Fifteen 1.5 ml tubes stand in this removable holder, which brings them to between 0 and 100 °C and is lifted out and washed. A tube is 10.8 mm across and 40 mm long under a 13 mm rim, and tapers at 12° a side to a tip of 2 mm radius. The holder sits by its own weight on a flat heated floor in a 74 x 50 mm pocket whose wall is 32.5 mm high; from the floor's centre, a 3 mm sensor stands 13.5 mm up at (−31, −8.5), users should not have to mind which way round it goes, and two M4 thumb screws with 16 mm heads serve to lift it. Make 3,000 a year, light enough to heat quickly.

Heat has to get from a flat floor into fifteen cones, so the holder is solid 6061, milled. At 73 x 49 mm it has 0.5 mm of play all round. At 33 mm it stands just above the pocket's wall.

Five columns at 14.5 mm leave 1.5 mm between rims, and three rows at 17 mm leave 4 mm. The wells are 11.2 mm across and 31 mm deep, with 2 mm of floor. Their 12° cone carries the tube, whose tip stays 0.4 mm off the bottom, so the contact is on the sides. Stepped drill holes follow the tip below the cone.

Two sensor holes, 3.3 mm wide and 15 mm deep with countersunk mouths, are placed opposite each other through the centre, so either way round works. The M4 threads, 8 mm deep, are also opposite, so the block hangs level. A 0.5 mm chamfer round the underside helps it into the pocket.

The model, in CadQuery:

```python
"""Block. Its top is z = 0."""

import math
import cadquery as cq

BLOCK_W = 73
BLOCK_D = 49
BLOCK_H = 33
BLOCK_R = 1
COLUMNS, ROWS, PITCH_X, PITCH_Y = 5, 3, 14.5, 17
WELL_D, WELL_DEPTH, LEAD_IN = 11.2, 31, 0.5  # tube 1.5 hole
WELL_STEPS, POINT = [(5.9, 27.2), (5.2, 28.7), (4.5, WELL_DEPTH)], 140  # drills and their depths, which follow the tube's tip
LIFT_HOLES, LIFT_DEPTH = [(side * PITCH_X / 2, side * PITCH_Y / 2) for side in (-1, 1)], 8  # M4; the block hangs level on two lifters
TIP_R = 2
CONE = 12
TUBE_SEAT = 0.4  # the tube bears on its cone, with its tip this far above the drill's point
APEX = TIP_R / math.sin(math.radians(CONE)) - TIP_R  # of the cone, under the tube's tip
APEX_DEPTH = WELL_DEPTH - TUBE_SEAT + APEX
PROBE_HOLES, PROBE_D, PROBE_MOUTH, PROBE_DEPTH = [(side * 31, side * PITCH_Y / 2) for side in (-1, 1)], 3.3, 6, 15  # the block fits either way round


def tan(degrees):
    return math.tan(math.radians(degrees))


def cone_depth(d):
    """How far down a well its cone is that wide."""
    return APEX_DEPTH - d / 2 / tan(CONE)


WELLS = [((i - (COLUMNS - 1) / 2) * PITCH_X, (j - (ROWS - 1) / 2) * PITCH_Y) for j in range(ROWS) for i in range(COLUMNS)]

neck = WELL_STEPS[0][0]
profile = [
    (0, 0),
    (WELL_D / 2 + LEAD_IN, 0),
    (WELL_D / 2, -LEAD_IN),
    (WELL_D / 2, -cone_depth(WELL_D)),
    (neck / 2, -cone_depth(neck)),
]
# each drill's point runs in to the next drill's width, the last one's to the axis
next_widths = [d for d, _ in WELL_STEPS[1:]] + [0]
for (d, depth), next_d in zip(WELL_STEPS, next_widths):
    profile += [(w / 2, w / 2 / tan(POINT / 2) - depth) for w in (d, next_d)]
well = cq.Workplane("XZ").polyline(profile).close().revolve(360, (0, 0), (0, 1))

block = (
    cq.Workplane("XY")
    .rect(BLOCK_W, BLOCK_D)
    .extrude(-BLOCK_H)
    .edges("|Z")
    .fillet(BLOCK_R)
    .faces("<Z")
    .edges()
    .chamfer(LEAD_IN)
    .pushPoints(WELLS)
    .eachpoint(lambda loc: well.val().moved(loc), combine="cut")
    .pushPoints(LIFT_HOLES)
    .hole(4, LIFT_DEPTH)
    .pushPoints(LIFT_HOLES)
    .hole(3.3, LIFT_DEPTH + 3)
)
block = (
    block.faces("<Z")
    .workplane(origin=(0, 0, -BLOCK_H))
    .pushPoints([(x, -y) for x, y in PROBE_HOLES])  # y is reversed, seen from below
    .cskHole(PROBE_D, PROBE_MOUTH, 90, PROBE_DEPTH)
)

result = block
```
